- Outboard half of a fold-down joint, for the one drone arm that swings toward a hot exhaust pipe. It must stop the arm at 72°.
- Datum: the meeting face (x = 0, arm at +x), on the tube's axis.
- Arm tube: 30 x 1.2 mm, starting at x 7.
- Turns on a 6 mm pin 26.5 mm below the axis at x = 0, in a bronze bush of 8 mm outside and 14 mm long.
- The fork around it leaves 14 mm between its linings. Its ceiling is 7.5 mm above the pin and runs back to x -22, where a screw's ear stands down from it.
- A latch 12 mm wide pivots on a 4 mm pin at x 22, 23.5 mm above the axis. Its 6 mm spring stands at x 36, foot 16.5 mm above the axis.
- A plug of 15.5 x 8.3 mm passes through.
- 100 N of lift, 349 mm out, closes the faces.
- Outdoors, wet with spray. 200 a year.

The stop angle is built into the knuckle, so nothing needs setting and nothing can be left off. The round knuckle, 7 mm in radius, clears the fork's ceiling by 0.5 mm as it turns. A heel on it ends in a flat, 7.5 mm from the pin, that lands on the ceiling at 72°. Its tip is 11.7 mm from the pin and swings clear of the ear, 22 mm back.

It is milled from 6061-T6 and anodised; 200 a year don't call for a forging. The knuckle is 14 mm wide, flush with its bush. A 36 mm wide flange takes the 35 N m of lift on its face.

The tube goes 46 mm into a sleeve with a slit keel and two M3 pinch screws, and holes for two rivets fix its roll. On top, a 20 mm wide rib has a 12.4 mm slot for the latch, lugs for its pin and a shallow seat for the spring.

The part in FreeCAD (millimetres):

```python
"""Short fold hinge. Stops the front right arm well short of the hot fog pipe"""

import math
import FreeCAD as App
import Part
from FreeCAD import Vector

TUBE_D = 30
CLAMP_PLAY = 0.05
CLAMP_BORE = TUBE_D + CLAMP_PLAY
LEAD_IN = 0.5
M3_CLEAR = 3.4
RIVET_HOLE = 3.3
SLEEVE_D, SLEEVE_L = 34, 53
OUTER_FLANGE = 7
FLANGE_W = 36
CABLE_BORE, CABLE_CHAMFER = 22, 1
BLEND_R, ROOT_FILLET = 6.2, 2.1
KEEL_W, KEEL_Z, EAR_Z, EAR_W = 12, -19, -24.5, 9
PINCH_Z, PINCH_SEAT = -20.5, 6.5
HINGE_PINCH_X, HINGE_RIVET_X = (26.5, 48.5), 28
SLIT, SLIT_SAW_D, SLIT_SAW_Z, HINGE_SLIT_X = 1.5, 32, -30, 25
PIVOT_Z = -26.5
KNUCKLE_R = 7
KNUCKLE_W = 14
HEEL_L = 9
FORK_DEPTH = 13
BUSH_D = 8
FOLD_ANGLE_AT_PIPE = 72
PAD_Z, PAD_END, LUG_W, LUG_R = 18.5, 44, 20, 4.5
LATCH_X = 22
LATCH_Z = 23.5
LATCH_PIN_SEAT = 3.98
LATCH_W = 12
LATCH_PLAY = 0.4
SPRING_X = 36
SPRING_SEAT_D = 6.5
SPRING_Z = 16.5
UP = Vector(0, 0, 1)
RIGHT = Vector(1, 0, 0)
BACK = Vector(0, 1, 0)
FRONT = Vector(0, -1, 0)


def hole(part, at, way, d, depth, lead_in=0.0):
    part = part.cut(Part.makeCylinder(d / 2, depth, at, way))
    if lead_in:
        part = part.cut(Part.makeCone(d / 2 + lead_in, d / 2, lead_in, at, way))
    return part


def slab(xs, ys, zs):
    return Part.makeBox(*(abs(b - a) for a, b in (xs, ys, zs)), Vector(min(xs), min(ys), min(zs)))


def across(width):
    return -width / 2, width / 2


def polar(radius, angle):
    return radius * math.cos(math.radians(angle)), radius * math.sin(math.radians(angle))


def both_sides(half):
    """Corners on the +x side, and their mirror images on the way back."""
    return half + [(-x, *rest) for x, *rest in reversed(half) if x]


def line(a, b):
    return Part.LineSegment(a, b).toShape()


def arc(a, middle, b):
    return Part.Arc(a, middle, b).toShape()


def outline(corners):
    """A face through corners (x, y), rounded where they are (x, y, radius)."""
    points, bends = [Vector(c[0], c[1], 0) for c in corners], []
    for i, corner in enumerate(corners):
        here, radius = points[i], corner[2] if len(corner) > 2 else 0
        if not radius:
            bends.append((here, None, here))
            continue
        back, on = (points[i - 1] - here).normalize(), (points[(i + 1) % len(points)] - here).normalize()
        half = back.getAngle(on) / 2
        bends.append((here + back * (radius / math.tan(half)),
                      here + (back + on).normalize() * (radius / math.sin(half) - radius),
                      here + on * (radius / math.tan(half))))
    edges = []
    for i, (start, middle, end) in enumerate(bends):
        last = bends[i - 1][2]
        if (start - last).Length > 1e-6:
            edges.append(line(last, start))
        if middle:
            edges.append(arc(start, middle, end))
    return Part.Face(Part.Wire(edges))


def blend(wall_x, side):
    """Start, middle and end of the blend from the sleeve to a wall, above (1) or below (-1) the axis."""
    out = math.copysign(1, wall_x)
    x, reach = wall_x + out * BLEND_R, SLEEVE_D / 2 + BLEND_R
    centre = Vector(x, side * math.sqrt(reach ** 2 - x ** 2), 0)
    to_sleeve, to_wall = centre * (-1 / reach), Vector(-out, 0, 0)
    return (centre + to_sleeve * BLEND_R,
            centre + (to_sleeve + to_wall).normalize() * BLEND_R,
            centre + to_wall * BLEND_R)


def sleeve_section(rib_top=0.0):
    """A sleeve with the keel for its pinch screws, and a rib on top if one is asked for."""
    keel_left, keel_right = Vector(-KEEL_W / 2, EAR_Z, 0), Vector(KEEL_W / 2, EAR_Z, 0)
    left, left_middle, left_wall = blend(-KEEL_W / 2, -1)
    right, right_middle, right_wall = blend(KEEL_W / 2, -1)
    edges = [line(keel_left, keel_right), line(keel_right, right_wall), arc(right_wall, right_middle, right)]
    if rib_top:
        rib_left, rib_right = Vector(-LUG_W / 2, rib_top, 0), Vector(LUG_W / 2, rib_top, 0)
        start, middle, end = blend(LUG_W / 2, 1)
        edges += [arc(right, Vector(SLEEVE_D / 2, 0, 0), start), arc(start, middle, end), line(end, rib_right)]
        edges.append(line(rib_right, rib_left))
        start, middle, end = blend(-LUG_W / 2, 1)
        edges += [line(rib_left, end), arc(end, middle, start), arc(start, Vector(-SLEEVE_D / 2, 0, 0), left)]
    else:
        edges.append(arc(right, Vector(0, SLEEVE_D / 2, 0), left))
    edges += [arc(left, left_middle, left_wall), line(left_wall, keel_left)]
    return Part.Face(Part.Wire(edges))


def flange_section(knuckle_w):
    return outline(both_sides([(knuckle_w / 2, PIVOT_Z - FORK_DEPTH), (knuckle_w / 2, KEEL_Z), (FLANGE_W / 2, KEEL_Z), (FLANGE_W / 2, 9, 10), (LUG_W / 2, 17, BLEND_R), (LUG_W / 2, 30)]))


def along_x(section, start, end):
    """Extrudes a section along the hinge, its x to the back and its y up."""
    solid = section.extrude(Vector(0, 0, end - start))
    solid.Placement = App.Placement(Vector(start, 0, 0), App.Rotation(Vector(1, 1, 1), 120))
    return solid


def keel_side(side):
    """The underside of a hinge half, from the tube's end over both ears."""
    near, far = HINGE_PINCH_X
    corners = [(SLEEVE_L, EAR_Z, 3), (far - EAR_W / 2, EAR_Z, 3), (far - EAR_W / 2, KEEL_Z, ROOT_FILLET), (near + EAR_W / 2, KEEL_Z, ROOT_FILLET),
               (near + EAR_W / 2, EAR_Z, 3), (near - EAR_W / 2, EAR_Z, 3), (near - EAR_W / 2, KEEL_Z, ROOT_FILLET)]
    return [(side * x, z, r) for x, z, r in corners]


def tube_clamp(part, mouth, stop, slit_end, screws):
    """Bores a sleeve for the arm tube, slits its keel, and drills the pinch screws across the slit."""
    inward = math.copysign(1, stop - mouth)
    part = hole(part, Vector(mouth, 0, 0), Vector(inward, 0, 0), CLAMP_BORE, abs(stop - mouth), LEAD_IN)
    part = part.cut(slab((mouth, slit_end), across(SLIT), (SLIT_SAW_Z, SLIT_SAW_Z + SLIT_SAW_D / 2)))
    part = hole(part, Vector(slit_end, -SLIT / 2, SLIT_SAW_Z), BACK, SLIT_SAW_D, SLIT)
    for x in screws:
        part = hole(part, Vector(x, 0, PINCH_Z), FRONT, 3, KEEL_W)
        part = hole(part, Vector(x, 0, PINCH_Z), BACK, M3_CLEAR, KEEL_W)
        part = hole(part, Vector(x, KEEL_W / 2, PINCH_Z), BACK, PINCH_SEAT, KEEL_W)
    return part


def knuckle_side(fold):
    """A round knuckle with a heel, whose flat meets the floor of the fork when the arm has folded so far."""
    floor = KEEL_Z - PIVOT_Z
    reach, angle = math.hypot(floor, HEEL_L), 90 + fold + math.degrees(math.atan2(HEEL_L, floor))
    wrap = math.radians(360 - angle) - math.acos(KNUCKLE_R / reach)
    back = (KNUCKLE_R * math.cos(math.radians(fold)) - floor) / math.sin(math.radians(fold))
    corners = [(KNUCKLE_R, -KNUCKLE_R * math.tan(wrap / 2), KNUCKLE_R), polar(reach, angle), (back, KNUCKLE_R, KNUCKLE_R), (0, KNUCKLE_R)]
    return [(x, PIVOT_Z + z, *radius) for x, z, *radius in corners]


fold = FOLD_ANGLE_AT_PIPE

hinge = along_x(sleeve_section(), PAD_END, SLEEVE_L)
hinge = hinge.fuse(along_x(sleeve_section(30), OUTER_FLANGE, PAD_END))
hinge = hinge.fuse(along_x(flange_section(KNUCKLE_W), -FORK_DEPTH, OUTER_FLANGE)).removeSplitter()

lug = [(0, PAD_Z), (LATCH_X - LUG_R, PAD_Z, ROOT_FILLET), (LATCH_X - LUG_R, LATCH_Z + LUG_R, LUG_R), (LATCH_X + LUG_R, LATCH_Z + LUG_R, LUG_R), (LATCH_X + LUG_R, PAD_Z), (SLEEVE_L, PAD_Z)]
knuckle = [(OUTER_FLANGE, KEEL_Z, ROOT_FILLET), *knuckle_side(fold)]
side_view = outline(lug + keel_side(1) + knuckle).extrude(Vector(0, 0, 2 * FLANGE_W))
side_view.Placement = App.Placement(Vector(0, FLANGE_W, 0), App.Rotation(Vector(1, 0, 0), 90))
hinge = hinge.common(side_view).removeSplitter()

for y in across(KNUCKLE_W + 2 * ROOT_FILLET):
    hinge = hole(hinge, Vector(0, y, KEEL_Z), RIGHT, 2 * ROOT_FILLET, OUTER_FLANGE)  # corner reliefs
hinge = hinge.cut(slab((0, PAD_END), across(LATCH_W + LATCH_PLAY), (PAD_Z, 40)))
hinge = hole(hinge, Vector(SPRING_X, 0, SPRING_Z), UP, SPRING_SEAT_D, 5)
hinge = tube_clamp(hinge, SLEEVE_L, OUTER_FLANGE, HINGE_SLIT_X, HINGE_PINCH_X)
hinge = hole(hinge, Vector(0, 0, 0), RIGHT, CABLE_BORE, OUTER_FLANGE, CABLE_CHAMFER)
for x, z, d in ((0, PIVOT_Z, BUSH_D), (LATCH_X, LATCH_Z, LATCH_PIN_SEAT), (HINGE_RIVET_X, 0, RIVET_HOLE)):
    hinge = hole(hinge, Vector(x, -FLANGE_W / 2, z), BACK, d, FLANGE_W)

result = hinge.removeSplitter()
Part.show(result)
```
